An 8 mm air line rises through the middle of a rotary table, and this fixed piece keeps the line and outside dust away from the optical encoder round it. Heights count from the table's underside: the base plate is 3 mm thick there with a Ø25 through hole, whose lowest 2 mm must stay free for the machine's spigot. Above it a hub turns at up to 1,700 rpm, with its underside at 12, a Ø13 pocket up to 13.5 and a Ø10 bore beyond; its screw heads sweep from 9.5 to 12, down to a radius of 7 mm. Nothing may touch, yet a 1 mm wire must not get in. The table is used in dry rooms, and 1,000 pieces are needed a year.

Only the air line ever leans on this piece, so a light aluminium turning from bar is enough, anodised black.

The bore is Ø10, like the hub's, and leaves 1 mm round the air line. With a 1 mm wall the tube is Ø12 outside, so the hub's screw heads pass it with 1 mm of air. Its top stands at 13 mm, 1 mm inside the hub's pocket, with 0.5 mm of gap at the side and above. That makes a small labyrinth a 1 mm wire cannot enter, with no rubbing seal.

At the foot a Ø24.9 spigot fills only the upper 1 mm of the plate's hole and leaves the lower 2 mm to the machine. A Ø32 collar, 1.2 mm thick, rests on the plate. It sets the height and gives the adhesive a flat ring as well as the short spigot.

The model, in build123d:

```python
"""Bore tube. Keeps the user's air line, and dust, away from the encoder."""

from math import dist
from build123d import *

BOND = 0.1  # on the diameter of a bonded seat
EDGE = 0.3  # broken edges
FLOOR_Z = 3
RECESS_D, RECESS_Z = 25, 2  # H7, locates the table on its machine
TUBE_D, TUBE_TOP, COLLAR_D, COLLAR_Z = 12, 13, 32, 4.2
BORE_D = 10
TUBE_SPIGOT = [(RECESS_D - BOND, RECESS_Z, EDGE), (RECESS_D - BOND, FLOOR_Z), (COLLAR_D, FLOOR_Z, 0.2)]
TUBE_OUTSIDE = [(COLLAR_D, COLLAR_Z, 0.2), (TUBE_D, COLLAR_Z), (TUBE_D, TUBE_TOP, EDGE)]
TUBE_BORE = [(BORE_D, TUBE_TOP), (BORE_D, RECESS_Z, EDGE)]


def chamfered(corners):
    """The points (radius, height) of a closed turned outline, with its chamfers cut."""
    points = [(d / 2, z) for d, z, *_ in corners]
    outline = []
    for k, (here, corner) in enumerate(zip(points, corners)):
        if len(corner) == 2:
            outline.append(here)
            continue
        for other in (points[k - 1], points[(k + 1) % len(points)]):
            outline.append(tuple(a + (b - a) * corner[2] / dist(here, other) for a, b in zip(here, other)))
    return outline


def half_section(corners):
    with BuildSketch(Plane.XZ) as section:
        with BuildLine():
            Polyline(chamfered(corners), close=True)
        make_face()
    return section.sketch


with BuildPart() as tube:
    revolve(half_section(TUBE_SPIGOT + TUBE_OUTSIDE + TUBE_BORE), Axis.Z)

result = tube.part
```
